This seal lies between a robot's shoulder casting and its plastic lid. Both follow a barrel about y, of 66 mm radius at y = 4, curving in to 60 at y = 81. The casting's edge is cut on an arc of 172 mm radius about the line y = −100, z = 60, and the lid's on 174.2 mm, so 2.2 mm is left between them. At the lid's foremost end, near z = −65, its pointed edge is blunted to a land at y = 21.4, and there the gap widens to about 2.8 mm at the skin. The casting's wall is 7 mm thick there and the lid's 2.2 mm. The casting's edge is left as cast and may stray by several tenths. Three screws hold the lid on fixed posts, so it cannot be pulled tighter, and it is a thin shell that must not bow. Dust and splashes, IP54; the lid is opened for service. 500 a year.

A solid rubber seal would either miss the low spots of a cast edge or bow the lid. I use closed-cell foam, 3.5 mm thick when free. The 2.2 mm gap squeezes it by 1.3 mm, more than the edge strays, and the force stays low.

It is 4.3 mm wide, set 0.2 mm inside the barrel's skin so that it doesn't show or catch. Over most of the seam that covers the lid's 2.2 mm edge with room for misplacement, and it still lies on the casting's wall.

The seam curves in two directions, and a flat ring would bunch on one side and gape on the other. So the gasket is moulded to the curve. Where the slanted seam would make its edge run out thin, the section is trimmed to leave foam that can be handled. At the lid's foremost end this sets the outside 1 to 1.5 mm inside the skin, and only about 1.2 mm of the lid's wall is covered. That seals, but foam that sits 1.2 mm too far in would miss the lid, so see that it lies right there before the lid goes on.

CAD program (CadQuery, mm):

```python
"""Shoulder gasket. As moulded: it is squeezed by more than the cast rim strays."""

import cadquery as cq

BARREL = 66
MOUTH = 70
BACK = 81
CROWN = 60
EDGE = 11
RIM = (-100, 60, 172)
GASKET = 2.2
FOAM_FREE = 1.6
GASKET_PROUD = GASKET * (FOAM_FREE - 1) / 2

# Half sections about the cross axis: r points to -z, the height to -y
ACROSS = cq.Plane(origin=(0, 0, 0), xDir=(0, 0, -1), normal=(-1, 0, 0))


def barrel(wall=0):
    """The cross barrel with its domed back, or what lies a wall inside it."""
    front = MOUTH + 30
    corner = (CROWN - wall, wall - BACK)
    half = (
        cq.Workplane("XY")
        .moveTo(*corner)
        .lineTo(0, wall - BACK)
        .lineTo(0, front)
        .lineTo(BARREL - wall, front)
        .lineTo(BARREL - wall, -4)
        .tangentArcPoint(corner, relative=False)
        .close()
        .val()
    )
    section = (
        cq.Sketch()
        .face(half)
        .vertices(cq.selectors.NearestToPointSelector((*corner, 0)))
        .fillet(EDGE - wall)
        .reset()
    )
    return cq.Workplane(ACROSS).placeSketch(section).revolve(360, (0, 0, 0), (0, 1, 0))


def before_rim(more=0):
    """All that lies on the housing's side of the cover's seam, which falls 2 degrees each way for draft."""
    y, z, r = RIM
    return (
        cq.Workplane(cq.Plane(origin=(0, y, z), xDir=(0, -1, 0), normal=(0, 0, 1)))
        .polyline([(0, -120), (r + more - 4, -120), (r + more, 0), (r + more - 4, 120), (0, 120)])
        .close()
        .revolve(360, (0, 0, 0), (0, 1, 0))
    )


band = (
    cq.Workplane(ACROSS)
    .polyline([(CROWN - 5, 0), (BARREL - 3, 0), (BARREL + 3, -BACK), (CROWN - 5, -BACK)])
    .close()
    .revolve(360, (0, 0, 0), (0, 1, 0))
)

gasket = (
    barrel(0.2)
    .intersect(band)  # no feather edges
    .cut(barrel(4.5))
    .cut(before_rim(-GASKET_PROUD))
    .intersect(before_rim(GASKET + GASKET_PROUD))
)

result = gasket
```
